A pool cleaner's handle pivots and hull bosses stick out at the sides, where ladder rungs could catch. Design the roof over them, which also steadies the pivots. It gets knocked against walls all season, in sun and chlorine.

Use the tilt axis as datum: x sideways, y forward from the hub's front edge, z up. The hull's bosses end at x ±52.4, at y 51.2 and z 9.3, and take 3.5 mm screws from outside. The handle turns at y 78.7, z 21.7, and folds forward by 22 degrees. Its legs fill x 46.4 to 51.8, and 7 mm bushes pass through them and are screwed to the hull. Your piece holds the outer ends of those bushes. Legs and engine lid, 79 mm wide, go up through the middle, and the lid must lift out. Hull and lid enclose a pipe that leaves the axis at y 15 and climbs forward at 30 degrees; the hull reaches up to 33.5 mm below the pipe's centre line.

The body tilts 25 degrees each way over a curved deck 220 mm wide, whose crest is level with the axis and whose sides lie 22 mm lower. That holds at y 0: the deck rises 8 degrees forward and ends at y 38. The hub, and the deck's barrel in front of it, reach 30 mm from the axis. Lifting by the handle puts about 40 N on each pivot. Volume is 40,000 a year.

Knocks against walls decide the material: polycarbonate is tough enough for a thin, wide piece with a free edge. It must be a UV-stabilised grade, since plain polycarbonate yellows and turns brittle in the sun.

The skin is 3 mm thick and spans 254 mm. Its tips turn down and its front rises with the pipe, so that a rung meets a slope and slides off. A bead round the outline, about 3.1 mm wide and 6 mm deep, stiffens the edge, and the outline's upper edge is rounded.

The middle is open, up to about 105 mm wide, so legs and lid pass.

Two cheeks hang down inside, 2.5 mm thick, just outside the legs. Each has a 3.8 mm hole for the screw and a 7.3 mm hole for the bush. The bush is thus held on both sides of the leg and doesn't stand out as a cantilever. A rib of 1.8 mm runs on from each cheek to the leading edge and carries the load into the skin.

Only the cheeks need side slides; the rest draws up and down.

The model, in FreeCAD:

```python
"""Wing."""

import math
import FreeCAD as App
import Part
from FreeCAD import Vector

WALL = 2.5
PLAY = 0.3
CROSSING, RISE = 15, 30  # where the pipe leaves the tilt axis, and how steeply
PIPE = App.Placement(Vector(0, CROSSING, 0), App.Rotation(Vector(1, 0, 0), RISE))  # in the body: y runs up the pipe
SMALL_CLEAR = 3.8
FIXING = (36, -10)
PIVOT = (66, -13)
CHEEK_X = 52.4
WING_X = [0, 15, 28, 42, 65, 90, 108, 119, 127, 133]
WING_ROWS = [(-20, [37, 34.5, 29, 26, 28, 31, 34, 33, 27, 19]), (15, [38, 36, 32, 30, 32, 36, 40, 39, 34, 26]), (55, [37, 37, 36, 35, 38, 42, 45, 44, 39, 31]),
             (105, [41, 41, 41, 41, 43, 46, 49, 48, 43, 35]), (170, [57, 57, 57, 57, 58, 59, 60, 59, 54, 46]), (240, [88, 88, 88, 88, 88, 88, 88, 87, 82, 74])]
WING_PLAN = [(0, -7), (30, -8), (60, -4), (90, -5), (112, -9), (122, -9), (126, 0), (127, 22), (126, 44), (120, 57), (108, 70), (88, 93), (73, 115), (62, 138), (50, 168), (36, 202), (20, 226), (0, 232)]
WING_HOLE = [(0, -1), (16, 4), (33, 24), (44, 46), (50.4, 62), (52.1, 74), (52.1, 90), (52.6, 110), (52.6, 130), (51, 143), (41, 156), (28, 180), (16, 198), (0, 204)]
WING_T, WING_BEAD, CHEEK_Z = 3, (3.5, 6), 28
WING_EAR, WING_EAR_X = [(-5, 30), (2.8, 30), (2.4, 39.4), (1, 40), (-5, 35.6)], (8, 11.6)  # two lugs at the rear, one on each side of where the engine lid's raised spine begins: side view, and both flanks
WING_RIB = (54.2, 80, 170, 1.8)  # x, both ends and thickness of the rib that runs on from each cheek to the leading edge
BUSH_D = 7


def profile(*points):
    """A face through points."""
    return Part.Face(Part.makePolygon([*points, points[0]]))


def both_sides(half):
    return half + [(-x, y) for x, y in half[-2:0:-1]]


def spline(points, steps, start, end):
    """A smooth cubic edge that passes each point at its step, with the derivatives at both ends given."""
    last = len(points) - 1
    gaps = [b - a for a, b in zip(steps, steps[1:])]
    slopes, weights = [start], [0.0]
    for i in range(1, last):
        before, after = gaps[i - 1], gaps[i]
        pull = ((points[i] - points[i - 1]) * (after / before) + (points[i + 1] - points[i]) * (before / after)) * 3.0
        share = 2 * (before + after) - after * weights[-1]
        slopes.append((pull - slopes[-1] * after) * (1 / share))
        weights.append(before / share)
    slopes.append(end)
    for i in range(last - 1, 0, -1):
        slopes[i] = slopes[i] - slopes[i + 1] * weights[i]
    poles = [points[0], points[0] + start * (gaps[0] / 3)]
    for i in range(1, last):
        a = points[i] + slopes[i] * (gaps[i] / 3)
        b = points[i + 1] - slopes[i + 1] * (gaps[i] / 3)
        poles.append(a - (b - a) * (gaps[i - 1] / gaps[i]))
    poles += [points[-1] - end * (gaps[-1] / 3), points[-1]]
    curve = Part.BSplineCurve()
    curve.buildFromPolesMultsKnots(poles, [4] + [1] * (last - 1) + [4], steps, False, 3)
    return curve.toShape()


def plan(points, z, grow=0.0):
    """A smooth, level outline through points that run anticlockwise, grown outward."""
    ring = [Vector(x, y, 0) for x, y in points]
    steps = [0.0]
    for a, b in zip(ring, ring[1:] + ring[:1]):
        steps.append(steps[-1] + (b - a).Length)
    ways = [((b - p).normalize() + (p - a).normalize()).normalize() for a, p, b in zip(ring[-1:] + ring, ring, ring[1:] + ring[:1])]
    ring = [Vector(p.x + w.y * grow, p.y - w.x * grow, z) for p, w in zip(ring, ways)]
    ring, ways = ring + ring[:1], ways + ways[:1]
    cuts = (0, len(points) // 2, len(points))
    return Part.Wire([spline(ring[a:b + 1], steps[a:b + 1], ways[a], ways[b]) for a, b in zip(cuts, cuts[1:])])


def upright(points, z0, z1, grow0=0.0, grow1=0.0):
    return Part.makeLoft([plan(points, z0, grow0), plan(points, z1, grow1)], True, True)


def in_body(station, x=0.0):
    """A point given along and above the pipe, in the body's frame."""
    return PIPE.multVec(Vector(x, *station))


def under_wing(depth):
    wires = []
    for y, heights in WING_ROWS:
        right = [Vector(x, y, z - depth) for x, z in zip(WING_X, heights)]
        points = [Vector(-p.x, p.y, p.z) for p in right[:0:-1]] + right
        corners = [points[-1], Vector(WING_X[-1], y, -30), Vector(-WING_X[-1], y, -30), points[0]]
        top = Part.BSplineCurve()
        top.interpolate(Points=points, Parameters=[p.x + WING_X[-1] for p in points])
        wires.append(Part.Wire([top.toShape(), *(Part.LineSegment(a, b).toShape() for a, b in zip(corners, corners[1:]))]))
    return Part.makeLoft(wires, True, False, False, 8)


def cheek_holes():
    return [Part.makeCylinder(d / 2, 10, in_body(at, CHEEK_X - 2), Vector(1, 0, 0)) for d, at in ((SMALL_CLEAR, FIXING), (BUSH_D + PLAY, PIVOT))]


def add_pair(shape, part):
    """Joins a part and its mirror image to a shape."""
    return shape.fuse(part).fuse(part.mirror(Vector(0, 0, 0), Vector(1, 0, 0)))


outline, (bead_w, bead_h) = both_sides(WING_PLAN), WING_BEAD
fixing, pivot = in_body(FIXING), in_body(PIVOT)

wing = upright(outline, 10, 100, 0.4, -1.4).common(under_wing(0))
wing = wing.makeFillet(WALL, [edge for edge in wing.Edges if edge.BoundBox.ZMin > 12])
wing = wing.cut(under_wing(bead_h))
wing = wing.cut(upright(outline, 5, 100, 0.8 - bead_w, -0.9 - bead_w).common(under_wing(WING_T)))

# the cheeks
side = [(fixing.y - 7, 50), (fixing.y - 5.5, fixing.z - 3), (fixing.y - 2, fixing.z - 5.5), (fixing.y + 3, fixing.z - 5.5), (pivot.y + 3, pivot.z - 7), (pivot.y + 7, pivot.z - 2), (pivot.y + 12, 50)]
section = [(CHEEK_X + 0.2, 0), (CHEEK_X + WALL, 0), (CHEEK_X + WALL, CHEEK_Z), (CHEEK_X + WALL + 0.6, 50), (CHEEK_X - 0.3, 50)]
cheek = profile(*(Vector(0, y, z) for y, z in side)).extrude(Vector(70, 0, 0))
cheek = cheek.common(profile(*(Vector(x, 40, z) for x, z in section)).extrude(Vector(0, 70, 0)))
cheek = cheek.common(under_wing(WING_T / 2))
for hole in cheek_holes():
    cheek = cheek.cut(hole)
wing = add_pair(wing, cheek)

x, start, end, thick = WING_RIB
rib = Part.makeBox(thick, end - start, 80, Vector(x - thick / 2, start, 20)).common(under_wing(WING_T / 2))
rib = rib.cut(under_wing(bead_h - 0.6))
rib = rib.common(upright(outline, 5, 100, -bead_w / 2, -bead_w / 2 - 0.9))
wing = add_pair(wing, rib)

wing = wing.cut(upright(both_sides(WING_HOLE), 26, 100, -0.2, 1.1))

inner, outer = WING_EAR_X
flanks = [(inner, 30), (outer, 30), (outer - 0.5, 42), (inner + 0.3, 42)]
ear = profile(*(Vector(0, y, z) for y, z in WING_EAR)).extrude(Vector(15, 0, 0))
ear = ear.common(profile(*(Vector(x, -10, z) for x, z in flanks)).extrude(Vector(0, 20, 0)))
ear = ear.cut(under_wing(WING_T - 0.2))
wing = add_pair(wing, ear)

result = wing.removeSplitter()
Part.show(result)
```
